Drive wheel for the rubber track of a slope mower.

- Track: links 60 mm apart, steel cords 9.5 mm outside its inner face. Drive pockets are 28 long, 26 wide and 11 mm deep.
- Guide teeth on the track leave a channel 28 wide and 30 deep round the wheel.
- Gearbox shaft: 25 mm, with an 8 x 7 x 28 key to DIN 6885. The hub is clamped over 36 mm between a 32 mm sleeve and an end washer, and is centred on the track.
- Speed: 120 rpm for a track speed of 1.2 m/s.
- Torque: 56 N m steady, 112 peak, both ways.
- Works in mud and grit, which must not pack in the wheel.
- Two per machine, 600 a year.

1.2 m/s at two turns a second is 600 mm a turn: ten links. The cords then run at 600 / 2π = 95.5 mm radius, so the rim's radius is 86 mm.

I cast it in ductile iron. At 600 a year a sand pattern is cheap, and cutting teeth and windows from a solid disc would waste most of it. It parts in the middle plane, with draft both ways.

- Teeth are 10 mm high, 23 mm long at the rim and 14 at the tip before rounding, so they enter the 28 mm pockets freely as cast.
- The rim is 24 mm wide, 2 mm clear of the guide teeth each side.
- Four windows between 24 mm spokes let mud out.
- The hub is 64 mm across. At peak the key presses 112,000 / 12.5 / (20 × 3) = 149 MPa, which the iron bears.

Only the hub's faces, bore and keyway are machined.

CAD program (build123d, mm):

```python
"""Sprocket."""

import math
from build123d import *

LEFT, RIGHT = -1, 1
SIDES = (LEFT, RIGHT)
UP = (Align.CENTER, Align.CENTER, Align.MIN)
KEY_W = 8
KEY_HUB = 3.3
SHAFT_D = 25  # the gearbox's shaft
LEAD_IN = 0.6  # chamfer at the mouth of a keyed bore
BAND_T = 15
LUG_H = 15
CORD = 9.5
LINKS = 37
FIRST_LUG_X = -338
WHEEL_R = 80
WHEEL_PITCH = 300
WHEEL_Z = LUG_H + BAND_T + WHEEL_R
WHEEL_X = (-WHEEL_PITCH, 0, WHEEL_PITCH)
IDLER_X = -461
IDLER_Z = 235
IDLER_R = 62
SPROCKET_X = 163
SPROCKET_Z = 327
SPROCKET_R = 86
SPROCKET_W = 24
SPROCKET_HUB = 36
TEETH, TOOTH_H, SPOKES, SPOKE_W, SPOKE_TURN = 10, 10, 4, 24, 8


def outline(*corners):
    """A flat shape through corners (u, v) or (u, v, radius)."""
    with BuildSketch() as shape:
        Polygon(*[c[:2] for c in corners], align=None)
        for u, v, radius in [c for c in corners if len(c) == 3]:
            fillet(shape.vertices().sort_by_distance((u, v, 0))[0], radius)
    return shape.sketch


def polar(radius, angle, centre=(0, 0)):
    return centre[0] + radius * math.cos(math.radians(angle)), centre[1] + radius * math.sin(math.radians(angle))


def wrap(wheels):
    """A belt round wheels (u, v, radius), anticlockwise: the angle at which it leaves each wheel. One on its back has a negative radius."""
    return [math.degrees(math.atan2(b[1] - a[1], b[0] - a[0]) - math.acos((a[2] - b[2]) / math.dist(a[:2], b[:2]))) for a, b in zip(wheels, wheels[1:] + wheels[:1])]


TRACK_WHEELS = [(WHEEL_X[0], WHEEL_Z, WHEEL_R), (WHEEL_X[2], WHEEL_Z, WHEEL_R), (SPROCKET_X, SPROCKET_Z, SPROCKET_R), (IDLER_X, IDLER_Z, IDLER_R)]


def track_stretches():
    """The track's runs and bends from the front wheel on: length at the cords, wheel, angle at the start, and whether it bends."""
    leave, stretches = wrap(TRACK_WHEELS), []
    for k, wheel in enumerate(TRACK_WHEELS):
        ahead, after = TRACK_WHEELS[(k + 1) % 4], leave[(k + 1) % 4]
        stretches.append((math.dist(polar(wheel[2], leave[k], wheel), polar(ahead[2], leave[k], ahead)), wheel, leave[k], False))
        stretches.append((math.radians((after - leave[k]) % 360) * (ahead[2] + CORD), ahead, leave[k], True))
    return stretches


TRACK_LENGTH = sum(stretch[0] for stretch in track_stretches())
TRACK_PITCH = TRACK_LENGTH / LINKS


def track_link(k):
    """The track's inner face at link k: x across the track, y along it, z outward."""
    left = (FIRST_LUG_X - WHEEL_X[0] + k * TRACK_PITCH) % TRACK_LENGTH
    for length, wheel, angle, bends in track_stretches():
        if left <= length:
            angle += bends * math.degrees(left / (wheel[2] + CORD))
            u, v = polar(0 if bends else left, angle + 90, polar(wheel[2], angle, wheel))
            return Plane((u, v, 0), (0, 0, 1), (*polar(1, angle), 0))
        left -= length


POCKET = min((track_link(k + 0.5) for k in range(LINKS)), key=lambda p: math.dist((p.origin.X, p.origin.Y), polar(SPROCKET_R, 65, (SPROCKET_X, SPROCKET_Z))))
TOOTH_TURN = math.degrees(math.atan2(POCKET.z_dir.Y, POCKET.z_dir.X))  # one tooth stands in this pocket


def sprocket_casting(stock=0):
    """The sprocket as cast, with stock on the hub's faces. It parts at z = 0."""
    hub, rim, web = SPROCKET_HUB / 2 + stock, SPROCKET_W / 2, 6
    half = [(0, hub), (32 - stock / 12, hub), (33, web, 3), (SPROCKET_R - 22, web, 4), (SPROCKET_R - 16, rim, 2), (SPROCKET_R - 0.4, rim, 1.5), (SPROCKET_R, 0)]
    with BuildSketch() as windows:
        Circle(SPROCKET_R - 23)
        Circle(39, mode=Mode.SUBTRACT)
        with PolarLocations(0, SPOKES // 2, SPOKE_TURN, 180):
            Rectangle(2 * SPROCKET_R, SPOKE_W, mode=Mode.SUBTRACT)
        fillet(windows.vertices(), 6)
    with BuildSketch() as teeth:
        with PolarLocations(SPROCKET_R, TEETH, TOOTH_TURN):
            add(outline((-6, -14), (TOOTH_H, -7, 3), (TOOTH_H, 7, 3), (-6, 14)))
    with BuildPart() as casting:
        with BuildSketch(Plane.XZ):
            add(outline(*half, *[(r, -z, *more) for r, z, *more in half[-2::-1]]))
        revolve(axis=Axis.Z)
        for s in SIDES:
            extrude(teeth.sketch, amount=s * (rim - 2), taper=2)
            extrude(windows.sketch, amount=s * (web + 1.5), taper=-3, mode=Mode.SUBTRACT)
    return casting.part


def keyed_bore(diameter, width, depth, length):
    """The room in a hub for a shaft and its key, with a lead-in at z = 0."""
    with BuildPart() as bore:
        Cylinder(diameter / 2, length, align=UP)
        Cone(diameter / 2 + LEAD_IN, diameter / 2, LEAD_IN, align=UP)
        Box(diameter / 2 + depth, width, length, align=(Align.MIN, Align.CENTER, Align.MIN))
    return bore.part


with BuildPart() as sprocket:
    add(sprocket_casting())
    with Locations((0, 0, -SPROCKET_HUB / 2)):
        add(keyed_bore(SHAFT_D, KEY_W, KEY_HUB, SPROCKET_HUB), mode=Mode.SUBTRACT)

result = sprocket.part
```
